Needed: 240,000 a year, four in each robotic mower. Two parallel arms, 22 mm apart, carry the cutting deck, and each arm swings on one of these parts at either end.
- Inner member (frame bracket or deck): reamed 6 mm holes, outer faces 39.5 mm to each side of the centre plane. The bracket's cheeks are 2 mm thick.
- Arm: outside the inner member, with plastic bushes of 6.02 mm bore. Their 12 mm flanges end 43 mm from the centre plane.
- Play in all joints together may tilt the deck by half a degree at most.
- Load: 580 N when the deck's rim strikes a root, half at each side.
- Motion: slow, under 30 degrees.
- Inside a sealed chassis, where some damp must be expected. Fitted from one side.

Half a degree over arms 22 mm apart allows 0.19 mm of play in all. A shank of 5.97 mm has 0.05 mm in the bush and 0.03 mm in the reamed hole. At worst the two arms then differ by 0.16 mm, or 0.4 degrees.

At each end 290 N acts at the bush's middle, 3 mm from the middle of the bracket's cheek: 290 x 3 / 20.9 = 42 MPa in bending. Plain C10C steel is ample, and it heads well cold at this volume. Zinc plating covers the damp.

A 10 mm head, 2 mm high, stops the pin on one bush flange. A groove 86.4 mm further on takes a standard 5 mm retaining clip, so the bushes, 86 mm over their flanges, keep 0.4 mm of side play. The groove is rolled, and the tip is chamfered to find the far holes.

CAD program (build123d, mm):

```python
"""Arm pin."""

from build123d import *

BUSH_FLANGE = 1
PIN_D = 6
PIN_HEAD = (10, 2)
PIN_GROOVE = (5, 0.75)
ARM_HALF = 40
SHEET = 2.0
ARM_PIN_PLAY = 0.03


def grooved(profile, z, d, wide):
    with BuildPart() as pin:
        with BuildSketch(Plane.XZ):
            Polygon(*profile, align=None)
            with Locations((d / 2, z)):
                Rectangle(d, wide, align=(Align.MIN, Align.MIN), mode=Mode.SUBTRACT)
        revolve(axis=Axis.Z)
    return pin.part


ARM_PIN_GRIP = 2 * (ARM_HALF + SHEET + BUSH_FLANGE) + 0.4


def pin_profile(grip, play=0.0):
    """A headed pin without its groove; the head's underside is at z = 0."""
    r, (head, high) = (PIN_D - play) / 2, PIN_HEAD
    return [(0, -high), (head / 2 - 0.4, -high), (head / 2, -high + 0.4), (head / 2, 0), (r, 0), (r, grip + 2.4), (r - 0.5, grip + 3.2), (0, grip + 3.2)]


result = grooved(pin_profile(ARM_PIN_GRIP, ARM_PIN_PLAY), ARM_PIN_GRIP, *PIN_GROOVE)
```
